This block carries one end of a puffing cannon's tilt axis and slides on the frame's top rail in recoil. Datum: the tilt axis, in the rail's middle plane.

- The journal is 49.8 mm across. The gun's collar ends 34.5 mm inboard of the middle plane.
- The slideway is 115 mm below the axis.
- A 35 mm guide rod runs lengthwise, 70 mm below, and must move with the block.
- A spring round the rod pushes at 138 mm behind the axis, with up to 3.5 kN. A stop lug stands 80 mm ahead.
- A gear case lies against one side, 34 mm from the middle plane. It has M12 bolts at (-90, -30), (60, -30) and (0, 41), and 12 mm pins at (-65, -30) and (36, -30), which reach 20 mm in. A shot twists it with 1,100 Nm.
- A 35 mm stop peg lands 100 mm behind the axis, 10 mm below it.

The hood beside it reaches 200 °C. Make 200 a year.

Bore, slide face, rod hole and case seat all belong in one stiff lump, so I sand-cast it in iron, which also slides well on steel. The mould parts in the middle plane, with 3° of draft and 3 mm of machining stock.

The body is 56 mm wide. Raised pads bring it to 68 where the case and collar come, so only the pads are faced at the sides. Base and both ends are milled too, which gives 218 mm between spring and stop.

The 50 mm bore has 37 mm of iron above it, under a round top. The rod's 35.25 mm hole has 27 mm of iron above and below, and an M10 screw from the shoulder clamps the rod. That shoulder, left as cast 10 mm below the axis, takes the stop peg.

The pins are 101 mm apart, so the twist loads each with 10.9 kN, or 10,900 / (12 x 20) = 45 MPa on the iron. Heat-resistant paint finishes it.

CAD program (CadQuery, mm):

```python
"""Trunnion block."""

import math

import cadquery as cq

PITCH = {12: 1.75}
STOCK, DRAFT, CAST_R = 3, 3, 3  # on sand castings
TUBE = 50
TOP_Z = 950
ROD = 35
LUG_H = 45
SLIDE_T = 10
SLIDE_Z = TOP_Z + TUBE / 2 + SLIDE_T
UPPER_ROD_Z = SLIDE_Z + LUG_H
TILT_Z = 1100
BLOCK_REAR, BLOCK_FRONT, BLOCK_SHOULDER, BLOCK_R, BLOCK_FOOT_W = -138, 80, -10, 62, 56
BLOCK_W, BLOCK_PAD_R, BLOCK_PAD_W = 68, 55, 26
BLOCK_L, BLOCK_BASE = BLOCK_FRONT - BLOCK_REAR, SLIDE_Z - TILT_Z
BLOCK_SCREWS, BLOCK_TAP, BLOCK_SET_X = [(-90, -30), (60, -30), (0, 41)], 26, -120
BLOCK_PINS, BLOCK_PIN = [(-65, -30), (36, -30)], (12, 30)
JOURNAL = 50


def tapped(d, depth, points, z):
    """Blind threads, drilled three pitches deeper."""
    top = cq.Workplane("XY", origin=(0, 0, z)).pushPoints(points)
    thread = top.circle(d / 2).extrude(-depth)
    drill = top.circle(round(d - PITCH[d], 1) / 2).extrude(-(depth + 3 * PITCH[d]), combine=False)
    return thread.union(drill)


def foot_outline():
    """The foot and the arch above it, in the middle plane."""
    r, f = CAST_R, 2 * CAST_R
    rear, front = BLOCK_REAR - STOCK, BLOCK_FRONT + STOCK
    base, top = BLOCK_BASE - STOCK, BLOCK_SHOULDER
    return (
        cq.Workplane("XY")
        .moveTo(rear + r, base)
        .lineTo(front - r, base)
        .tangentArcPoint((front, base + r), relative=False)
        .lineTo(front, top - r)
        .tangentArcPoint((front - r, top), relative=False)
        .lineTo(BLOCK_R + f, top)
        .tangentArcPoint((BLOCK_R, top + f), relative=False)
        .lineTo(BLOCK_R, 0)
        .threePointArc((0, BLOCK_R), (-BLOCK_R, 0))
        .lineTo(-BLOCK_R, top + f)
        .tangentArcPoint((-BLOCK_R - f, top), relative=False)
        .lineTo(rear + r, top)
        .tangentArcPoint((rear, top - r), relative=False)
        .lineTo(rear, base + r)
        .tangentArcPoint((rear + r, base), relative=False)
        .close()
    )


def pad_outline():
    """The round pad and the slot along the lower screws, blended into each other."""
    (rear, y), (front, _) = BLOCK_SCREWS[:2]
    r, f = BLOCK_PAD_W / 2, 2 * CAST_R
    low, high = y - r, y + r
    k = BLOCK_PAD_R / (BLOCK_PAD_R + f)
    # centres of the blends, beside the round pad
    low_x = math.sqrt((BLOCK_PAD_R + f) ** 2 - (low - f) ** 2)
    high_x = math.sqrt((BLOCK_PAD_R + f) ** 2 - (high + f) ** 2)
    return (
        cq.Workplane("XY", origin=(0, 0, BLOCK_FOOT_W / 2))
        .moveTo(rear, low)
        .lineTo(-low_x, low)
        .tangentArcPoint((-low_x * k, (low - f) * k), relative=False)
        .threePointArc((0, -BLOCK_PAD_R), (low_x * k, (low - f) * k))
        .tangentArcPoint((low_x, low), relative=False)
        .lineTo(front, low)
        # the upper front blend starts right at the slot's round end
        .threePointArc((front + r, y), (high_x, high))
        .tangentArcPoint((high_x * k, (high + f) * k), relative=False)
        .threePointArc((0, BLOCK_PAD_R), (-high_x * k, (high + f) * k))
        .tangentArcPoint((-high_x, high), relative=False)
        .lineTo(rear, high)
        .threePointArc((rear - r, y), (rear, low))
        .close()
    )


def block_casting():
    """The block about the trunnion's axis, with its machining stock; it parts in its middle plane."""
    foot = foot_outline().extrude(BLOCK_FOOT_W / 2, taper=DRAFT)
    pad = pad_outline().extrude((BLOCK_W - BLOCK_FOOT_W) / 2 + STOCK, taper=DRAFT)
    half = foot.union(pad)
    ledge = half.faces("|Z").faces(">Z[-2]").val()
    half = half.newObject(ledge.innerWires()[0].Edges()).fillet(CAST_R)
    return half.mirror("XY", union=True)


rod = UPPER_ROD_Z - TILT_Z
envelope = cq.Workplane("XY", origin=(BLOCK_REAR, BLOCK_BASE, 0)).box(
    BLOCK_L, BLOCK_L, BLOCK_W, centered=(False, False, True)
)
journal = cq.Workplane("XY").circle(JOURNAL / 2).extrude(BLOCK_W, both=True)
rod_bore = cq.Workplane("YZ", origin=(BLOCK_REAR, rod, 0)).circle((ROD + 0.25) / 2).extrude(BLOCK_L)
set_hole = (
    cq.Workplane("XZ", origin=(BLOCK_SET_X, BLOCK_SHOULDER, 0))
    .circle(10 / 2)
    .extrude(BLOCK_SHOULDER - rod)
)
pins = (
    cq.Workplane("XY", origin=(0, 0, BLOCK_W / 2))
    .pushPoints(BLOCK_PINS)
    .circle(BLOCK_PIN[0] / 2)
    .extrude(-BLOCK_TAP)
)

result = (
    block_casting()
    .intersect(envelope)
    .cut(journal)
    .cut(rod_bore)
    .cut(set_hole)
    .cut(tapped(12, BLOCK_TAP, BLOCK_SCREWS, BLOCK_W / 2))
    .cut(pins)
)
```
